Two work lamps need a carrier inside the sheet hood at the front of a mower. The hood's ends stand 616 mm apart inside. Between the hood's sloping face and the stays below there is 60 mm of height.

Measured from the middle, the lamps are centred at 215 mm on each side. Each weighs 260 g, has a front face of 140 x 44 mm and a lit area of 100 x 22 mm, and is fixed by two M5 holes 124 mm apart on its long middle line. Both beams dip 10 degrees, to meet the grass 2.6 m ahead, and must stay parallel. Expect vibration, rain and dust. 300 a year.

If both lamps sit on one flat plate, they share one angle, and tilting the plate by 10 degrees in the hood sets both beams at once. Separate brackets would need aiming.

The plate is 2 mm DC01, laser-cut, 616 mm long to reach both hood ends for welding. Its 54 mm height fits the 60 mm of room and covers the lamps' 44 mm faces. Each opening is 106 x 34 mm: it clears the lit area by 3 mm at the ends and 6 mm above and below, and still leaves 5 mm of lamp face bearing on steel along both long edges. The M5 screws pass through 5.5 mm holes. With no folds, the laser sets every position.

The part in CadQuery (millimetres):

```python
"""Lamp plate. It stands in the hood, and dips the lamps' beams to meet the grass 2.6 m ahead."""

import cadquery as cq

HOOD_T, HOOD_W = 2, 620
LAMP_Y = 215
LAMP_SCREWS = 124
LAMP_PLATE_H = 54
LAMP_LENS = (106, 34)
CLEAR = {3: 3.4, 5: 5.5, 6: 6.6, 8: 9, 10: 11, 12: 13.5}

lenses = (
    cq.Workplane("XY")
    .pushPoints([(-LAMP_Y, 0), (LAMP_Y, 0)])
    .rect(*LAMP_LENS)
    .extrude(-HOOD_T)
    .edges("|Z")
    .fillet(5)
)

result = (
    cq.Workplane("XY")
    .rect(HOOD_W - 2 * HOOD_T, LAMP_PLATE_H)
    .extrude(-HOOD_T)
    .edges("|Z")
    .fillet(2)
    .cut(lenses)
    .faces(">Z")
    .workplane(origin=(0, 0, 0))
    .pushPoints([(x + dx, 0) for x in (-LAMP_Y, LAMP_Y) for dx in (-LAMP_SCREWS / 2, LAMP_SCREWS / 2)])
    .hole(CLEAR[5])
)
```
